- Rear body of a small M8 cable plug: seals the solder joints, holds the cable and eases its bending.
- Datum: plug mouth, z towards the cable.
- Plastic core: 6.1 mm across, ends at z 13.2, with a 5.5 mm groove from z 11.9 to 12.6.
- A metal coupling sleeve, 9.4 mm across, ends at z 10.8 and needs 0.6 mm of end float. Fingers must reach it, so stay slimmer.
- Four solder tails, 1.4 mm across, to z 14.8. Cores fan in over 4 mm to the cable jacket.
- Jacket: PVC, 4 mm, begins at z 18.8.
- Cable pull 80 N; bending at the exit; IP67; -25 to 55 °C.
- Annual need: 100,000.

Sealing round four cores and a jacket calls for material that flows into place, so the body is moulded directly over the wired core. TPU is flexible and tough.

It starts at z 11.4, which sets the sleeve's float. At 8.2 mm it covers the core with 1.05 mm of wall and stays slimmer than the 9.4 mm sleeve. It fills the core's groove and so locks lengthwise.

From z 14.5 it narrows to 5.4 mm at z 26.8. The jacket begins at z 18.8, which gives 8 mm of contact: 80 N / (π x 4 x 8) = 0.8 MPa. The bond still has to be pull-tested.

Three pairs of slots, 1 mm wide at 2.2 mm pitch, soften the exit so the cable bends gradually. They stop 0.3 mm above the jacket. Two side webs of 1.4 mm join the rings, and the mould parts through them, so the slots open straight into each half.

CAD program (CadQuery, mm):

```python
"""Plug overmould."""

from math import copysign, radians, tan
import cadquery as cq

DRAFT = 0.5
CABLE_D = 4
CORE_D = 1.1
CORE_PITCH = 1.4
FAN_L = 4
LIP_D, LIP_L, LIP_R, CUP_D, CUP_L = 6.7, 2, 0.3, 5.5, 6.5
INSERT_D = 6.1
INSERT_L = 13.2
KEY_D = 5.5
KEY_AT = 11.9
KEY_END = 12.6
PIN_HOLE = 0.96
PIN_TURN = 120
PINS = [(way * apart / 2, y) for way in (1, -1) for apart, y in ((3.4, 0.5), (2.15, -1.45))]
BUCKET_D = 1.4
BUCKET_L = 1.6
JACKET_AT = INSERT_L + BUCKET_L + FAN_L
GRIP_D = 9.4
GRIP_END = 10.8
END_FLOAT = 0.6  # of the coupling sleeve
BOOT_AT, BOOT_END = GRIP_END + END_FLOAT, 26.8
BOOT = [(8.2, BOOT_AT), (8.2, 14.5), (7.2, 15), (7, 17.5), (5.8, 20), (5.4, BOOT_END)]  # diameter, place
BOOT_RINGS_AT, BOOT_RING_PITCH, BOOT_RING_R, BOOT_EDGE_R = 13, 0.8, 0.1, 0.4
FLEX_AT, FLEX_PITCH, FLEX_W, FLEX_D, FLEX_WEB = 23.2, 2.2, 1, 4.6, 1.4


def turned(*points):
    """A solid of revolution about Z through (diameter, z) points."""
    return (
        cq.Workplane("XZ")
        .polyline([(d / 2, z) for d, z in points])
        .close()
        .revolve(360, (0, 0), (0, 1))
    )


def make_plug_insert():
    """Insulating cup and pin carrier in one, with a groove that keys the overmould."""
    floor = CUP_D - 2 * CUP_L * tan(radians(DRAFT))
    return (
        turned((0, CUP_L), (floor, CUP_L), (CUP_D, 0), (LIP_D, 0), (LIP_D, LIP_L), (INSERT_D, LIP_L), (INSERT_D, KEY_AT),
               (KEY_D, KEY_AT), (KEY_D, KEY_END), (INSERT_D, KEY_END), (INSERT_D, INSERT_L), (0, INSERT_L))
        .faces("<Z").edges(cq.selectors.RadiusNthSelector(-1)).fillet(LIP_R)
        .faces(">Z").workplane(origin=(0, 0, INSERT_L))
        .pushPoints(PINS).hole(PIN_HOLE)
    )


def wired_insert():
    """What stands in the overmould's tool: insert, pins, the cores that fan out to them, and the jacket."""
    wired = make_plug_insert()
    for x, y in PINS:
        bucket = cq.Workplane(origin=(x, y, CUP_L)).circle(BUCKET_D / 2).extrude(INSERT_L + BUCKET_L - CUP_L)
        start = (x, y, JACKET_AT - FAN_L)
        end = (copysign(CORE_PITCH / 2, x), copysign(CORE_PITCH / 2, y), JACKET_AT)
        core = (
            cq.Workplane(origin=start).circle(CORE_D / 2)
            .copyWorkplane(cq.Workplane(origin=end)).circle(CORE_D / 2)
            .loft()
        )
        wired = wired.union(bucket).union(core)
    jacket = cq.Workplane(origin=(0, 0, JACKET_AT)).circle(CABLE_D / 2).extrude(BOOT_END + FAN_L - JACKET_AT)
    return wired.union(jacket).rotate((0, 0, 0), (0, 0, 1), -PIN_TURN)


boot = turned((0, BOOT_AT), *BOOT, (0, BOOT_END))
boot = boot.edges("%CIRCLE and (not <Z)").fillet(BOOT_EDGE_R)
for k in (-1, 0, 1):
    ring = (
        cq.Workplane("XZ")
        .moveTo(BOOT[0][0] / 2, BOOT_RINGS_AT + k * BOOT_RING_PITCH)
        .circle(BOOT_RING_R)
        .revolve(360, (0, 0), (0, 1))
    )
    boot = boot.cut(ring)

# bend relief: three slots above and below, between two side webs
for k in (-1, 0, 1):
    level = cq.Workplane(origin=(0, 0, FLEX_AT + k * FLEX_PITCH))
    web = level.box(GRIP_D, FLEX_WEB, FLEX_W, combine=False)
    slots = level.circle(GRIP_D / 2).circle(FLEX_D / 2).extrude(FLEX_W / 2, both=True).cut(web)
    boot = boot.cut(slots)

result = boot.cut(wired_insert())
```
